A motor controller has to be cooled by the air passing under a drone's belly. Design the seat that holds it there.

Take the belly surface on the centreline as datum, 820 mm behind the nose. The shell is 1 mm thick and curved, the fuselage being about 138 mm wide here. It has a window 85 mm long and 45 mm wide with 4.5 mm corners.

The controller measures 60 × 26 × 13 mm and weighs 54 g. Its outer 5 mm are cooling fins, which should stand in the airstream. Two M3 screws hold it, 35 mm apart across the fuselage. Power enters at the front through a plug 8 mm long, and motor leads leave at the rear. All leads are up to 3.5 mm thick and run 4.1 mm above its mounting face. Some air should also enter the fuselage here.

In a 3.5 g pull-up the controller pulls with 2 N. Quantity: 40 a year.

With only 2 N to carry, cooling and access shape this part. I sink the mounting face 9 mm below the belly surface, so 4 mm of the 5 mm fins stand outside while the body stays sheltered.

The recess is 84 × 44 mm, 0.5 mm inside the window all round. It leaves 12 mm beyond each end of the controller, enough for the 8 mm plug. Its 5 mm walls follow the inside of the shell and give a bonding face around the window.

Both ends have an opening 26 mm wide. It reaches 6 mm out from the mounting face and takes in the last 8 mm of the ceiling. Leads centred at 4.1 mm reach 5.9 mm, so they pass, and air enters beside them.

The ceiling is 1.6 mm, too thin for threads. Two 8 mm bosses behind it hold M3 heat-set inserts. Printing in PA12 makes the curved rim, recess and bosses in one piece without a mould.

CAD program (CadQuery, mm):

```python
"""Controller seat. Lines the recess in the belly, in which the pusher's controller stands with its fins in the airstream.

x runs to the left, y aft from the nose, z up from the ground. The datum on the belly lies at x = 0, y = 820 and about z = 166;
the surface faces down there, and rises about 6 degrees toward the tail.
"""

import math
import cadquery as cq

GLUE = 0.15  # bond line on shells and frames
INSERT = {3: 4, 4: 6, 5: 8}  # length of the heat-set insert for each thread
SEAM_Z = 222  # the upper and lower shell meet here
HULL = [  # station, half width, keel, crown
    (0, 6, 205, 217), (8, 18, 196, 229), (25, 32, 185, 246), (55, 49, 171, 267), (120, 76, 147, 299), (220, 98, 131, 324),
    (340, 108, 125, 337), (460, 106, 128, 339), (600, 94, 140, 328), (750, 77, 158, 311), (900, 60, 174, 294),
    (1100, 42, 189, 274), (1250, 34, 196, 264), (1400, 32, 197, 262)]
HULL_FULLNESS = 2.2  # 2 would be an ellipse
HULL_FROM, HULL_TO = 25, 1400  # the formed shells end at a nose cap and a tail ring
HULL_WALL = 1.0
COOLER_Y, COOLER, COOLER_WALLS = 820, (84, 44, 9), (5, 1.6)  # the recess in the belly for the pusher's controller; its rim and ceiling
BOSS_D = 8
CONTROLLER = (26, 60, 13)
CONTROLLER_LUGS = 35


def between(rows, at):
    """The row at a station, on smooth curves through the given rows that never overshoot them."""
    k = min(max(sum(r[0] <= at for r in rows) - 1, 0), len(rows) - 2)
    h, out = rows[k + 1][0] - rows[k][0], []
    t = (at - rows[k][0]) / h
    for c in range(1, len(rows[0])):
        rates = [(b[c] - a[c]) / (b[0] - a[0]) for a, b in zip(rows, rows[1:])]
        slopes = [rates[0], *(2 * p * q / (p + q) if p * q > 0 else 0 for p, q in zip(rates, rates[1:])), rates[-1]]
        out.append((1 + 2 * t) * (1 - t) ** 2 * rows[k][c] + t * (1 - t) ** 2 * h * slopes[k] + t * t * (3 - 2 * t) * rows[k + 1][c] + t * t * (t - 1) * h * slopes[k + 1])
    return out


def oval_arc(y, side, inset=0.0):
    """The upper (1) or lower (-1) half of the hull's section at station y, from left to right, `inset` under the surface."""
    def surface(row, y, turn):
        half, low, high = row
        z = min(max(SEAM_Z, low + 0.3 * (high - low)), high - 0.3 * (high - low))
        c, s = math.cos(math.radians(turn)), math.sin(math.radians(turn))
        r = (abs(c) ** HULL_FULLNESS + abs(s) ** HULL_FULLNESS) ** (-1 / HULL_FULLNESS)
        return cq.Vector(half * r * c, y, z + (high - z if s > 0 else z - low) * r * s)

    here, next_row, points = between(HULL, y), between(HULL, y + 0.01), []
    for k in range(13):
        turn = side * 15 * k
        p = surface(here, y, turn)
        n = (surface(next_row, y + 0.01, turn) - p).cross(surface(here, y, turn + 0.01) - surface(here, y, turn - 0.01)).normalized()
        points.append(p - cq.Vector(n.x, 0, n.z if 0 < abs(turn) < 180 else 0) * (inset / (n.x ** 2 + n.z ** 2)))
    ways = [
        cq.Vector(0, 0, side * (points[0] - points[1]).Length),
        cq.Vector(0, 0, -side * (points[-2] - points[-1]).Length),
    ]
    return cq.Edge.makeSpline(points, tangents=ways, parameters=[float(k) for k in range(len(points))], scale=False)


HULL_STATIONS = [HULL_FROM + (HULL_TO - HULL_FROM) * (k / 26) ** 1.35 for k in range(27)]
INSIDE = HULL_WALL + GLUE  # what is bonded into the fuselage lies this far under its surface


def hull_body(inset=0.0):
    return cq.Solid.makeLoft([cq.Wire.assembleEdges([oval_arc(y, side, inset) for side in (1, -1)]) for y in HULL_STATIONS])


def pad(width, length, corner):
    return cq.Sketch().rect(width, length).vertices().fillet(corner)


(length, width, depth), (rim, ceiling) = COOLER, COOLER_WALLS

# the datum on the belly, and the way out of the surface there
hull = hull_body()
plumb = cq.Edge.makeLine(cq.Vector(0, COOLER_Y, SEAM_Z), cq.Vector(0, COOLER_Y, 0)).intersect(hull)
datum = min((v.Center() for v in plumb.Vertices()), key=lambda p: p.z)
normal = cq.Workplane(obj=hull).faces("<Z").val().normalAt(datum)

# the ceiling of the recess, y forward
recess = cq.Workplane(cq.Plane(origin=datum - normal * depth, xDir=(1, 0, 0), normal=normal))
lugs = [(-CONTROLLER_LUGS / 2, 0), (CONTROLLER_LUGS / 2, 0)]

body = (
    recess.workplane(offset=-ceiling)
    .placeSketch(pad(width + 2 * rim, length + 2 * rim, 8))
    .extrude(ceiling + depth + 2)
    .intersect(cq.Workplane(obj=hull_body(INSIDE)))
)
body = body.cut(recess.placeSketch(pad(width, length, 4)).extrude(depth + 2))

# the leads and their plugs pass here, and air for the fuselage
body = body.cut(
    recess.workplane(offset=-ceiling - 1)
    .pushPoints([(0, length / 2), (0, -length / 2)])
    .rect(CONTROLLER[0], 16)
    .extrude(ceiling + 1 + depth - 3)
)

# bosses with holes for heat-set inserts
body = body.union(recess.workplane(offset=-7).pushPoints(lugs).circle(BOSS_D / 2).extrude(6))
body = body.copyWorkplane(recess).pushPoints(lugs).cskHole(3 + 1, 3 + 1 + 2 * 0.3, 90, depth=INSERT[3] + 2)

result = body
```
